A fibre adapter is pushed through a cutout 9.7 mm (x) by 13.1 mm until its shoulder stops at z = 1.5 on a wall that ends at z = 3.16; this part must then keep it there against a 45 N pull backwards, yet release when squeezed from both broad sides. It slides over the adapter's neck from the shoulder end, before the shoulder is fitted, and stays between z = 1.5 and a rim at z = 7.8: the neck is 9.05 x 12.55 mm with R1.2 corners, the rim 9.45 x 12.95, pads 4.2 mm wide stand flush with the rim on both narrow sides from z = 3.2, and 6.4 mm wide reliefs in the broad sides are up to 0.47 mm deep. Indoor racks, -40 to +75 °C, 240,000 a year.

Only 0.2 mm is free between neck and rim, so I use 0.2 mm stainless 301 spring strip, stamped and formed in a progressive die. It is a U round the neck, with lips that grip the far side and a base cut away to pass the pad. Bends are at 1.2 mm radius, six thicknesses, because hard strip cracks in tighter ones.

Each leg has a leaf in a 9.2 mm wide opening. The 0.65 mm bar at its root twists and shares the travel. From the leaf a 2.6 mm wide tab stands out at 16° and ends at z = 3.35, about 0.2 mm past the wall. The leaves are drawn at 3° but formed at 4°, so that they press on the cutout. Free, the tabs then span 10.8 mm, 0.55 mm a side more than the cutout. But the leaves' ends span 10.03 mm, so the cutout presses each in by 0.17 mm and its tab by 0.13 mm: each tab catches about 0.42 mm when the adapter is centred.

The leaf carries on beside the tab as two tongues to z = 2.6, inside the cutout. They steady the adapter and stop the tab from folding outward under load. The stress on entry and at 45 N is to be tested.

The part in FreeCAD (millimetres):

```python
"""Panel clip."""

import math

import FreeCAD as App
import Part
from FreeCAD import Vector

BODY_W = 9.45
BODY_H = 12.95
MOUTH = 10.1
FLANGE_T = 3
SEAM = FLANGE_T / 2
RECESS_END = 7.8
PAD_W = 4.2
PAD_FROM = 3.2
CLIP_T, CLIP_R, CLIP_PLAY, LIP_L, PUNCH_R = 0.2, 1.2, 0.05, 2, 0.3
OPENING_W, OPENING_FROM, OPENING_TO = 9.2, 2.3, 7.1  # the bar at a leaf's root twists, and shares its travel
LEAF_W, LEAF_ROOT, LEAF_END = 5.2, 6.75, 2.6  # a leaf ends inside the cutout, so that its tab can't fold outward
LEAF_ANGLE = 3  # free, a leaf stands a degree further out, and so steadies the adapter
LEAF_NECK_W, LEAF_NECK_FROM, LEAF_SHOULDER = 2.2, 6.5, 5.8
TAB_W, TAB_ROOT, TAB_L, TAB_ANGLE = 2.6, 5.3, 2, 16  # a tab stands up from the leaf, in front of the wall
SLIT_W, SLIT_END = 0.3, 5.6
CLIP_FROM, CLIP_TO = SEAM + CLIP_PLAY, RECESS_END - CLIP_PLAY
NECK_W, NECK_H = BODY_W - 2 * CLIP_T, BODY_H - 2 * CLIP_T
PAD_ROOM_W, PAD_ROOM_FROM = PAD_W + 2 * CLIP_T, PAD_FROM - CLIP_PLAY
OPENING = [(OPENING_W / 2, OPENING_FROM), (OPENING_W / 2, OPENING_TO), (LEAF_NECK_W / 2, OPENING_TO),  # half of what is cut round a leaf
           (LEAF_NECK_W / 2, LEAF_NECK_FROM), (LEAF_W / 2, LEAF_SHOULDER), (LEAF_W / 2, LEAF_END)]

X, Y, Z = Vector(1, 0, 0), Vector(0, 1, 0), Vector(0, 0, 1)

x, bend = (NECK_W + CLIP_T) / 2, CLIP_R + CLIP_T / 2
root = Vector(x, 0, LEAF_ROOT)
leaf, tab = (Vector(math.sin(math.radians(angle)), 0, -math.cos(math.radians(angle)))
             for angle in (LEAF_ANGLE, TAB_ANGLE))
knee = root + leaf * (LEAF_ROOT - TAB_ROOT)


def fillet_along(shape, axis, radius):
    """Prism with its straight edges along the axis rounded."""
    edges = [e for e in shape.Edges if abs(e.tangentAt(e.FirstParameter).dot(axis)) > 0.999]
    return shape.makeFillet(radius, edges)


def bent_strip(start, corner, end, width):
    """Sheet along start, corner and end in the XZ plane, bent outward at the corner."""
    d1, d2 = (corner - start).normalize(), (end - corner).normalize()
    n1, n2 = (Vector(-d.z, 0, d.x) * (CLIP_T / 2) for d in (d1, d2))
    half_angle = d1.getAngle(d2) / 2
    setback = bend * math.tan(half_angle)
    a, b = corner - d1 * setback, corner + d2 * setback
    inward = (n1 + n2).normalize()
    centre = corner + inward * (bend / math.cos(half_angle))

    outline = [
        Part.LineSegment(start - n1, a - n1),
        Part.Arc(a - n1, centre - inward * (bend + CLIP_T / 2), b - n2),
        Part.LineSegment(b - n2, end - n2),
        Part.LineSegment(end - n2, end + n2),
        Part.LineSegment(end + n2, b + n2),
        Part.Arc(b + n2, centre - inward * (bend - CLIP_T / 2), a + n1),
        Part.LineSegment(a + n1, start + n1),
        Part.LineSegment(start + n1, start - n1),
    ]
    face = Part.Face(Part.Wire([curve.toShape() for curve in outline]))
    return face.translated(Y * (-width / 2)).extrude(Y * width)


# the base, the legs and their lips
clip = Part.makeBox(BODY_W, BODY_H, CLIP_TO - CLIP_FROM, Vector(-BODY_W / 2, -BODY_H / 2, CLIP_FROM))
clip = fillet_along(clip, Z, CLIP_R + CLIP_T)
neck = Part.makeBox(NECK_W, NECK_H, CLIP_TO - CLIP_FROM, Vector(-NECK_W / 2, -NECK_H / 2, CLIP_FROM))
clip = clip.cut(fillet_along(neck, Z, CLIP_R))
clip = clip.cut(Part.makeBox(2 * (x - LIP_L), BODY_H, CLIP_TO - CLIP_FROM, Vector(LIP_L - x, 0, CLIP_FROM)))

# the base passes behind the housing's pad
pad_room = Part.makeBox(PAD_ROOM_W, BODY_H, MOUTH, Vector(-PAD_ROOM_W / 2, -BODY_H, PAD_ROOM_FROM))
clip = clip.cut(fillet_along(pad_room, Y, PUNCH_R))

# the leaf's place
leaf_room = Part.makeBox(2 * BODY_W, LEAF_W, OPENING_TO - OPENING_FROM, Vector(-BODY_W, -LEAF_W / 2, OPENING_FROM))
clip = clip.cut(leaf_room)

# leaf
leaf_strip = bent_strip(
    Vector(x, 0, OPENING_TO), root, root + leaf * (LEAF_ROOT - LEAF_END + SLIT_W / 2), LEAF_W
)
clip = clip.fuse([leaf_strip, leaf_strip.mirror(Vector(), X)]).removeSplitter()

# opening round the leaf
points = [Vector(-BODY_W, u, v) for u, v in OPENING + [(-u, v) for u, v in reversed(OPENING)]]
opening = Part.Face(Part.makePolygon(points + points[:1])).extrude(X * (2 * BODY_W))
clip = clip.cut(fillet_along(opening, X, PUNCH_R))

# the tab's place, and a slit beside it
inner, middle, outer = TAB_W / 2, (TAB_W + SLIT_W) / 2, TAB_W / 2 + SLIT_W
top = SLIT_END - SLIT_W / 2
left_out, left_in, right_in, right_out = (Vector(-BODY_W, u, top) for u in (-outer, -inner, inner, outer))
low_right, low_left = (Vector(-BODY_W, u, OPENING_FROM) for u in (outer, -outer))
outline = [
    Part.Arc(left_out, Vector(-BODY_W, -middle, SLIT_END), left_in),
    Part.LineSegment(left_in, right_in),
    Part.Arc(right_in, Vector(-BODY_W, middle, SLIT_END), right_out),
    Part.LineSegment(right_out, low_right),
    Part.LineSegment(low_right, low_left),
    Part.LineSegment(low_left, left_out),
]
tab_room = Part.Face(Part.Wire([curve.toShape() for curve in outline])).extrude(X * (2 * BODY_W))
clip = clip.cut(tab_room).removeSplitter()

# tab
tab_strip = bent_strip(root + leaf * (LEAF_ROOT - SLIT_END), knee, knee + tab * TAB_L, TAB_W)
clip = clip.fuse([tab_strip, tab_strip.mirror(Vector(), X)]).removeSplitter()

result = clip
Part.show(result)
```
